We need the plate behind an induction heater's control panel, 200 a year. Datum: middle of its front face, x right, y up, in mm.

- On the face: a flat 297 x 147 film.
- Through it: a bonded window 34 x 26 at (9, 43); two moving keys, 19 square, at (9, -17.5) and (9, -39); four bonded lenses 6 x 15.5 at x = 89, y = ±8.75 and ±26.25.
- Display board, 12 behind the face, held at (-14, -28), (32, -28), (-18, 58), (100, 58), (100, -46).
- Tray flange against the back, with 4.5 holes at x = 0 and ±96, y = -62.
- Two stays, sloping back at 45° in the planes x = ±152, with M3 screws at y = 62.9, 10.5 behind the face.

The cabinet sleeve, 317 x 167 inside, slides over it. A hand leans on the panel with 50 N. Splashes can creep round the edges.

The film needs a flat, smooth face, and the stays need something to hold at the sides. One laser-cut sheet of 1.52 mm stainless 304, bent on three edges, gives both, and splashes at its edges do not rust it.

The plate is 304 x 154 mm, which leaves 6.5 mm to the sleeve all round. Its side bends begin 149 mm from the middle, just outside the film's edge at 148.5 mm. The lower edge stays flat, since the tray's flange backs it.

Top and side flanges are 16 mm deep and stiffen the sheet. In the side flanges the holes for pressed-in M3 nuts keep 5.4 mm from the bend. A 50 N push on a top corner acts 139 mm above the tray's screws, the stay 125 mm, so one stay takes up to 50 x 139 / 125 / cos 45° = 79 N.

Board and tray are fastened to pressed-in standoffs and studs, because screw heads would lift the film. The openings leave 0.2 mm round the bonded lenses and 0.4 mm round the keys, which have to move.

CAD program (CadQuery, mm):

```python
"""Front plate."""

import math
import cadquery as cq

CLINCH_HOLE = {3: 4.2, 4: 5.4, 5: 6.4, 6: 8.7}
T = 1.52  # all sheet, 16 gauge; bent at an inside radius of T
R = 2 * T  # outside radius of a bend
CASE_H = 170
RECESS = 12
FOOT_H = 12
MID_Z = FOOT_H + CASE_H / 2
PLATE_W, PLATE_H, PLATE_FLANGE = 304, 154, 16
OVERLAY_T = 0.25
PLATE_Y = RECESS + OVERLAY_T
LENS_PLAY, KEY_PLAY = 0.4, 0.8  # in their cut-outs
WINDOW_AT, WINDOW_W, WINDOW_H, WINDOW_R = (9, 43), 34, 26, 3
KEY_ATS = [(9, -17.5), (9, -39)]
KEY_W = 19
KEY_R = 2.5
LAMP_X, LAMP_PITCH, LAMP_W, LAMP_H, LAMP_R = 89, 17.5, 6, 15.5, 0.6
LAMP_ATS = [(LAMP_X, (1.5 - k) * LAMP_PITCH) for k in range(4)]  # running, frequency, water pressure, water temperature
PLATE_STUD_XS, FLANGE_SCREW_Z = (-96, 0, 96), 35  # this height is from the floor
DISPLAY_POSTS = [(-14, -28), (32, -28), (-18, 58), (100, 58), (100, -46)]
STAY_L = 200
STAY_SLOPE = 45
STAY_BACK, STAY_UP = 10.5, 5  # its screws, behind the plate's face and above the base
STAY_FOOT = (PLATE_Y + STAY_BACK + STAY_L * math.cos(math.radians(STAY_SLOPE)), FOOT_H + T + STAY_UP)
STAY_TOP_Z = STAY_FOOT[1] + STAY_L * math.sin(math.radians(STAY_SLOPE))
X, Y, Z = cq.Vector(1, 0, 0), cq.Vector(0, 1, 0), cq.Vector(0, 0, 1)
SIDES = (1, -1)


def flange(at, out, up, length, height):
    """A square bend and its leg. at: the middle of the line on the outer face where the bend begins; height: over the outer face."""
    c = math.sqrt(0.5)
    r = R - T
    return (
        cq.Workplane(cq.Plane(origin=at, xDir=out, normal=out.cross(up)))
        .moveTo(0, 0)
        .threePointArc((R * c, R - R * c), (R, R))
        .lineTo(R, height)
        .lineTo(r, height)
        .lineTo(r, R)
        .threePointArc((r * c, R - r * c), (0, T))
        .close()
        .extrude(length / 2, both=True)
    )


plate = (
    cq.Workplane("XY")
    .moveTo(0, -R / 2)
    .rect(PLATE_W - 2 * R, PLATE_H - R)
    .extrude(-T)
)

for places, wide, high, r, play in (
    ([WINDOW_AT], WINDOW_W, WINDOW_H, WINDOW_R, LENS_PLAY),
    (KEY_ATS, KEY_W, KEY_W, KEY_R, KEY_PLAY),
    (LAMP_ATS, LAMP_W, LAMP_H, LAMP_R, LENS_PLAY),
):
    openings = (
        cq.Workplane("XY")
        .pushPoints(places)
        .rect(wide + play, high + play)
        .extrude(-T)
        .edges("|Z")
        .fillet(r + play / 2)
    )
    plate = plate.cut(openings)

plate = (
    plate.pushPoints(DISPLAY_POSTS)
    .hole(CLINCH_HOLE[3])
    .pushPoints([(x, FLANGE_SCREW_Z - MID_Z) for x in PLATE_STUD_XS])
    .hole(4)  # clinch studs M4
)

plate = plate.union(flange((0, PLATE_H / 2 - R, 0), Y, -Z, PLATE_W - 2 * (R + T), PLATE_FLANGE))
for s in SIDES:
    plate = plate.union(flange((s * (PLATE_W / 2 - R), 0, 0), X * s, -Z, PLATE_H - PLATE_FLANGE, PLATE_FLANGE))
    stay_hole = (
        cq.Workplane("YZ", origin=(s * PLATE_W / 2, STAY_TOP_Z - MID_Z, -STAY_BACK))
        .circle(CLINCH_HOLE[3] / 2)
        .extrude(-s * T)
    )
    plate = plate.cut(stay_hole)

result = plate
```
